This corner leg holds up a sideboard on wet-mopped floors, taking 850 N down and 250 N sideways at the foot if the cabinet is dragged. Sizes are from its axis at floor level. Between 90 and 140 mm up, a 44 mm wide rail butts on its right side, centred 8.5 mm forward of the axis, and a 25 mm rail on its rear, centred 0.6 mm to the right. An end panel 18.6 mm thick comes down to 90 mm. Its outer face is 30.5 mm to the left, and its front edge has an 8 mm mitred lip that must close at a corner 30.5 mm forward. Below 34 mm a metal ferrule covers the foot: 33.8 mm square inside at its mouth, closing 1 in 5 per side, with its floor at 8.5 mm. An M8 stud, which can be run out 10 mm, reaches up to 46 mm in a 10 mm insert, 24 mm long with a 1 mm flange. The shop needs 300 a year.

I start from a 61 mm square beech blank and keep the top 50 mm square, for the rails and for the vise. Below that, each side slopes 1 in 5 to 38.6 mm at the ferrule.

The foot is a 32.8 mm spigot with the same slope, which leaves 0.5 mm for glue all round. It ends 12 mm up, with room for the insert's flange above the ferrule's floor. With the stud run out 10 mm, dragging gives 250 × 44 = 11 N m at the spigot's root, about 1.9 N/mm² in bending, or 2.7 N/mm² with the 850 N on top. The 10 mm bore runs 40 mm up, past the stud's end.

A rebate 18.6 mm wide takes the end panel behind an 8 mm front lip, mitred at 45 degrees. The cutter's 10 mm radius runs out into the block, so the panel's square corner goes home. Two 8 mm dowel holes face each rail. On the rear, one stands 3 mm off line, so the rail fits one way only.

The part in FreeCAD (millimetres):

```python
"""Front left leg."""

import FreeCAD as App
import Part
from FreeCAD import Vector

WIDTH = 1829
VENEER = 0.6
BOARD = 18
LIP = 8
RUN_OUT_R = 10
CLEAR, RAIL_H, LEG, TAPER = 90, 50, 61, 0.2  # room under the rails, their height, the legs' bare square and the slope of each side
PAD_H = 6
FERRULE_H = 28
FERRULE_STEP = 1
RAIL_T = 44
CROSS_T = 25
FERRULE_WALL = 2
GLUE_GAP = 0.5
SPIGOT_H = 22
STUD_L = 40
BUSH_D = 10
DOWEL_D, DOWEL_L, DOWEL_FACE = 8, 35, 13  # where a dowel enters a board's face, it goes 13 deep
DOWEL_PAIR = 24
RAIL_KEY = 3
PANEL, REBATE = BOARD + 2 * VENEER, BOARD + VENEER  # a board with its leaves, and the rebate that takes it
CORE_W = WIDTH - 2 * VENEER
RAIL_Z = CLEAR + RAIL_H / 2
INNER_W = WIDTH - 2 * PANEL
LEG_Y = VENEER + LEG / 2
CROSS_X = (INNER_W - CROSS_T) / 2
SHOULDER = PAD_H + FERRULE_H
ANKLE = LEG - 2 * TAPER * (CLEAR - SHOULDER)
FERRULE_W = ANKLE + 2 * (VENEER - FERRULE_STEP)
SPIGOT_W, TIP = FERRULE_W - 2 * (FERRULE_WALL + GLUE_GAP), SHOULDER - SPIGOT_H
PAIR = (-DOWEL_PAIR / 2, DOWEL_PAIR / 2)


def square(w, z):
    h = w / 2
    return Part.makePolygon(
        [Vector(-h, -h, z), Vector(h, -h, z), Vector(h, h, z), Vector(-h, h, z), Vector(-h, -h, z)]
    )


def leg_blank():
    """A square block over four tapers, with a spigot for the ferrule and a bore for the leveller."""
    block = Part.makeBox(LEG, LEG, RAIL_H, Vector(-LEG / 2, -LEG / 2, CLEAR))
    taper = Part.makeLoft([square(ANKLE, SHOULDER), square(LEG, CLEAR)], True, True)
    tip_w = SPIGOT_W - 2 * TAPER * SPIGOT_H
    spigot = Part.makeLoft([square(tip_w, TIP), square(SPIGOT_W, SHOULDER)], True, True)
    bore = Part.makeCylinder(BUSH_D / 2, STUD_L, Vector(0, 0, TIP))
    return block.fuse(taper).fuse(spigot).cut(bore)


# Half of a rebated mitre: 45 degrees as deep as the lip, then the rebate
edge = REBATE - LEG / 2
lip = LIP - LEG / 2
run_out = Part.Arc(
    Vector(edge, lip, CLEAR),
    Vector(edge + RUN_OUT_R, lip + RUN_OUT_R, CLEAR),
    Vector(edge, lip + 2 * RUN_OUT_R, CLEAR),
).toShape()  # so that the end's square corner goes home
before = Part.makePolygon(
    [Vector(-LEG / 2, -LEG / 2, CLEAR), Vector(lip, lip, CLEAR), Vector(edge, lip, CLEAR)]
)
after = Part.makePolygon(
    [
        Vector(edge, lip + 2 * RUN_OUT_R, CLEAR),
        Vector(edge, LEG / 2, CLEAR),
        Vector(-LEG / 2, LEG / 2, CLEAR),
        Vector(-LEG / 2, -LEG / 2, CLEAR),
    ]
)
outline = Part.Wire(before.Edges + [run_out] + after.Edges)
mitre = Part.Face(outline).extrude(Vector(0, 0, RAIL_H))

rail_y = VENEER + RAIL_T / 2 - LEG_Y
rail_dowels = [
    Part.makeCylinder(DOWEL_D / 2, DOWEL_L / 2 + 0.5, Vector(LEG / 2, rail_y, RAIL_Z + z), Vector(-1, 0, 0))
    for z in PAIR
]

cross_x = (CORE_W - LEG) / 2 - CROSS_X
cross_dowels = [
    Part.makeCylinder(DOWEL_D / 2, DOWEL_FACE + 0.5, Vector(cross_x + x, LEG / 2, RAIL_Z + z), Vector(0, -1, 0))
    for x, z in zip((RAIL_KEY, 0), PAIR)
]

result = leg_blank().cut(mitre)
for dowel in rail_dowels + cross_dowels:
    result = result.cut(dowel)
Part.show(result)
```
